An upright air cylinder carries a gripper's hood. The cylinder's lower end sits sunk inside the hood, and this part connects it to the hood's cross channel.

Datum: the hood's top face, on the cylinder's axis.
- The channel's underside is 6.7 mm down. It has an opening 110 mm square, through which the cylinder passes.
- The cylinder's end cap is 75 mm square. Its face is 52 mm down and has four M8 threads on a 56 mm square, open downward.
- Another cylinder lies beside it, from 66 mm off the axis on one side.
- The load is the hood, gripper and sack, about 0.8 kN. If the gripper catches on something, the cylinder pulls with up to 2.38 kN, at the regulator's highest setting of 8.5 bar.
- 200 a year. The screws must be reachable from below.

The load has to go round the cylinder's end and up to the channel, which suggests a U. I laser-cut a strip of 4.8 mm S235 with its four 9 mm holes and bend it twice. Holes and outline come from one cut, so the cylinder stands square.

The U is 122 mm wide outside. Its legs are 112.5 mm apart inside and land just beyond the channel's 110 mm opening, where they are welded. The cap has nearly 19 mm of room on each side. The floor's upper face is at 52 mm, and the screws go in from below.

It is 84 mm long, 42 to each side, and clears the neighbouring cylinder by 24 mm.

If the gripper catches, each leg takes 1.19 kN at 30.6 mm from the screws. That is 36.5 N m on a floor weakened by two holes, or 146 MPa, about 60% of the yield.

The part in build123d (millimetres):

```python
"""Stirrup. Takes the four M8 screws of the hoist cylinder's rear cap."""

from math import atan2, cos, sin
from build123d import *

T2 = 1.9
T3 = 3.04
T5 = 4.76
BEND_R = {T2: 2, T3: 3, T5: 5}
G38 = (16.66, 1.337)
PITCH = {4: 0.7, 5: 0.8, 6: 1, 8: 1.25, 10: 1.5, 12: 1.75, 16: 2, 20: 2.5}
M5 = (5, PITCH[5])
HOIST = dict(bore=63, rod=20, thread=(16, 1.5), square=75, cap=32, ties=56, tie=8, barrel=432, piston=32, stroke=400, out=37, port=G38, ear=None, tap=M5)
STIRRUP_X = 61
STIRRUP_W = 84
HOIST_Z = -52


def inner_line(points, t):
    """The inside of a bent sheet whose outside runs through points, turning left."""
    ways = [atan2(b[1] - a[1], b[0] - a[0]) for a, b in zip(points, points[1:])]
    lines = []
    for (x, y), before, after in zip(points, [ways[0], *ways], [*ways, ways[-1]]):
        nx, ny, k = -sin(before) - sin(after), cos(before) + cos(after), t / (1 + cos(after - before))
        lines.append((x + k * nx, y + k * ny))
    return lines


def bent_section(points, t, radius=None):
    """A bent sheet's section in XZ, from its outer line."""
    inside, radius = inner_line(points, t), radius or BEND_R[t]
    with BuildSketch(Plane.XZ) as section:
        with BuildLine():
            FilletPolyline(*points, radius=radius + t)
            Line(points[-1], inside[-1])
            FilletPolyline(*inside[::-1], radius=radius)
            Line(inside[0], points[0])
        make_face()
    return section.sketch


top, floor = -T2 - T5, HOIST_Z - T5
with BuildPart() as stirrup:
    extrude(bent_section([(-STIRRUP_X, top), (-STIRRUP_X, floor), (STIRRUP_X, floor), (STIRRUP_X, top)], T5), amount=STIRRUP_W / 2, both=True)
    with GridLocations(HOIST["ties"], HOIST["ties"], 2, 2):
        Hole(9 / 2, 2 * -floor)

result = stirrup.part
```
